This cover forms the body of a 9 kg washing head. Datum: the middle of its roller brush's axis (brush 140 x 920 mm); y toward the glass at y=67, z up.

End plates stand at x=±505, with M4 screws at (y, z) (−91, −23), (−91, 5), (−38, 73) and (−1, 73). A flat carrier meets the front at y=−106, with M8 studs at x=±213, z=25, each in the middle of a 16.2 mm hole, and M5 hangers at x=±160, z=40. Seven M4 screws, 155 apart, hold a wiper on top (y=19, z=88) and a skirt below (y=−91.25, z=−72). End covers take M4 at x=±412: front z=−58, top y=−33. A hexagonal spray bar, 14 mm across flats, lies along the inside of the front at z=−48, and its 14 mm water fitting enters the front at x=76; a 16 mm socket sits on top at x=325, y=−71.

Spray must run out. Hard edges stay 30 mm off the glass. 60 a year.

A metre-long cover with a constant section is a job for laser and press brake. I use 1.5 mm 5052, coated, as the head is heavy enough.

The sheet starts with a lip of about 25 mm underneath, which stiffens the lower edge and carries the skirt. It rises as a flat front against the carrier, rolls over a 20 mm inside radius and ends 33 mm short of the glass. The top clears the bristles by 16.5 mm.

At each end two 20 mm tabs fold inward and take the plate screws, so the plates box the section in. Clinch nuts make the M4 threads; the studs get M8 rivet nuts, which stand more turns. Two 150 x 28 mm openings low in the front drain the spray that runs down it away from the glass. The spray bar crosses them and leaves 5 mm open above it and 7 mm below, plenty for a pump of 4 L/min. What lands on the lip, 7.5 mm below the openings, runs off its free edge and drips from the skirt, about 100 mm from the glass. The sheet is too long to tumble, so its long edges are brushed to a 0.3 mm break by hand.

The part in CadQuery (millimetres):

```python
"""Hood, about the brush's axis. The constants count y from the glass, and z from 320 below that axis."""

import math
import cadquery as cq

SIDES = (-1, 1)
CLEAR = {3: 3.4, 4: 4.5, 5: 5.5, 6: 6.6, 8: 9}  # clearance holes
CLINCH = {3: (4.2, 6.3, 1.5), 4: (5.4, 7.9, 2), 5: (6.4, 8.7, 2), 6: (8.7, 11, 4)}  # clinch nuts: hole, body, height
RIVNUT = {4: (6, 9, 1, 10, 4.5), 5: (7, 10, 1, 12, 5.5), 8: (11, 16, 1.5, 16.5, 8)}  # rivet nuts: hole, head, head's height, depth, thread
EDGE_BREAK = 0.3  # on cut edges that a hand meets, where the sheet is too large to be tumbled
BRUSH_Y = -67
BRUSH_Z = 320
END_X = 505
HOOD_T, HOOD_Y, HOOD_Z, HOOD_R = 1.5, -173, (248, 408), 20
HOOD_LIP, HOOD_REAR_Y = 25, -33
HOOD_TAB, HOOD_TABS = 20, ((284, 345), (-118, -56))
TAB_SCREWS = [(-158, 297), (-158, 325), (-105, 393), (-68, 393)]
DRAIN_X, DRAIN, DRAIN_Z = 175, (150, 28), 271
BLADE_W = 65
BLADE_TIP = 7  # the wiper is set to reach this far past the glass's face, so that its lip lays over
BLADE_SCREWS, BLADE_PITCH, BLADE_SCREW_AT, BLADE_EDGE = 7, 155, 14, 10
SPRAY_AF = 14
FEED_X = 76
SPRAY_AT = (HOOD_Y + HOOD_T + SPRAY_AF / 2, 272)  # one flat lies on the hood, and the next aims the nozzles
END_COVER_SCREWS = (412, 262, -100)  # x, z of the front one, y of the top one
HEAD_SOCKET_AT = (325, -138)
HEAD_SOCKET_D = 16
KNOB_X = 213
KNOB_Z = 345
HANGER_X = 160
HANGER_Z = 360

BLADE_SCREW_X = [BLADE_PITCH * (k - (BLADE_SCREWS - 1) / 2) for k in range(BLADE_SCREWS)]
BLADE_LINE_Y = BLADE_TIP + BLADE_EDGE - BLADE_W
SKIRT_LINE_Y = HOOD_Y + HOOD_T / 2 + BLADE_SCREW_AT
SHEET_X = END_X - 2 * HOOD_T
LIP_Y = HOOD_Y + HOOD_T / 2 + HOOD_LIP


def flange(at, out, up, length, leg, t, r):
    """A bend of 90 degrees and its leg; at is the middle of the sheet's edge, on the face toward which it folds."""
    out, up = cq.Vector(*out), cq.Vector(*up)
    c = math.sqrt(0.5)
    return (
        cq.Workplane(cq.Plane(at, out, out.cross(up)))
        .moveTo(0, 0)
        .threePointArc((r * c, r - r * c), (r, r))
        .lineTo(r, r + leg)
        .lineTo(r + t, r + leg)
        .lineTo(r + t, r)
        .threePointArc(((r + t) * c, r - (r + t) * c), (0, -t))
        .close()
        .extrude(length / 2, both=True)
    )


def drill(plane, origin, points, diameter):
    """Drills through the sheet whose outer face holds the origin."""
    return cq.Workplane(plane, origin=origin).pushPoints(points).circle(diameter / 2).extrude(2 * HOOD_T, both=True)


def hood_sheet():
    t, r = HOOD_T, HOOD_R
    y, (z0, z1) = HOOD_Y, HOOD_Z
    (low, high), (near, far) = HOOD_TABS
    hood = (
        cq.Workplane("YZ")
        .moveTo(LIP_Y, z0)
        .lineTo(y + 2 * t, z0)
        .tangentArcPoint((y, z0 + 2 * t), relative=False)
        .lineTo(y, z1 - r - t)
        .tangentArcPoint((y + r + t, z1), relative=False)
        .lineTo(HOOD_REAR_Y, z1)
        .lineTo(HOOD_REAR_Y, z1 - t)
        .lineTo(y + r + t, z1 - t)
        .tangentArcPoint((y + t, z1 - r - t), relative=False)
        .lineTo(y + t, z0 + 2 * t)
        .tangentArcPoint((y + 2 * t, z0 + t), relative=False)
        .lineTo(LIP_Y, z0 + t)
        .close()
        .extrude(SHEET_X, both=True)
    )
    for s in SIDES:
        hood = hood.union(flange((s * SHEET_X, y + t, (low + high) / 2), (s, 0, 0), (0, 1, 0), high - low, HOOD_TAB, t, t))
        hood = hood.union(flange((s * SHEET_X, (near + far) / 2, z1 - t), (s, 0, 0), (0, 0, -1), far - near, HOOD_TAB, t, t))
    hood = hood.cut(cq.Workplane("YZ").pushPoints(TAB_SCREWS).circle(CLINCH[4][0] / 2).extrude(2 * END_X, both=True))

    top, bottom, front = (0, 0, z1), (0, 0, z0), (0, y, 0)
    cover_x, cover_z, cover_y = END_COVER_SCREWS
    hood = (
        hood.cut(drill("XY", top, [(u, BLADE_LINE_Y) for u in BLADE_SCREW_X], CLINCH[4][0]))
        .cut(drill("XY", bottom, [(u, SKIRT_LINE_Y) for u in BLADE_SCREW_X], CLINCH[4][0]))
        .cut(drill("XZ", front, [(s * cover_x, cover_z) for s in SIDES], CLINCH[4][0]))
        .cut(drill("XY", top, [(s * cover_x, cover_y) for s in SIDES], CLINCH[4][0]))
        .cut(drill("XZ", front, [(s * KNOB_X, KNOB_Z) for s in SIDES], RIVNUT[8][0]))
        .cut(drill("XZ", front, [(s * HANGER_X, HANGER_Z) for s in SIDES], CLEAR[5]))
        .cut(drill("XZ", front, [(FEED_X, SPRAY_AT[1])], 16))  # water feed
        .cut(drill("XY", top, [HEAD_SOCKET_AT], HEAD_SOCKET_D + 0.3))
    )
    drains = (
        cq.Workplane("XZ", origin=front)
        .pushPoints([(s * DRAIN_X, DRAIN_Z) for s in SIDES])
        .rect(*DRAIN)
        .extrude(2 * t, both=True)
        .edges("|Y")
        .fillet(3)
    )
    return hood.cut(drains)


def is_open_edge(edge):
    """Both long edges of the sheet, and the rims of the drains."""
    c = edge.Center()
    long_edge = edge.Length() > 2 * SHEET_X - 1 and min(abs(c.y - LIP_Y), abs(c.y - HOOD_REAR_Y)) < 0.1
    drain = abs(abs(c.x) - DRAIN_X) < DRAIN[0] / 2 + 0.1 and abs(c.z - DRAIN_Z) < DRAIN[1] / 2 + 0.1
    return long_edge or drain


def make_hood():
    hood = hood_sheet().edges("not |Y").filter(is_open_edge).chamfer(EDGE_BREAK)  # both long edges and the drains; plates and covers shut its ends in
    return hood.translate((0, -BRUSH_Y, -BRUSH_Z))


result = make_hood()
```
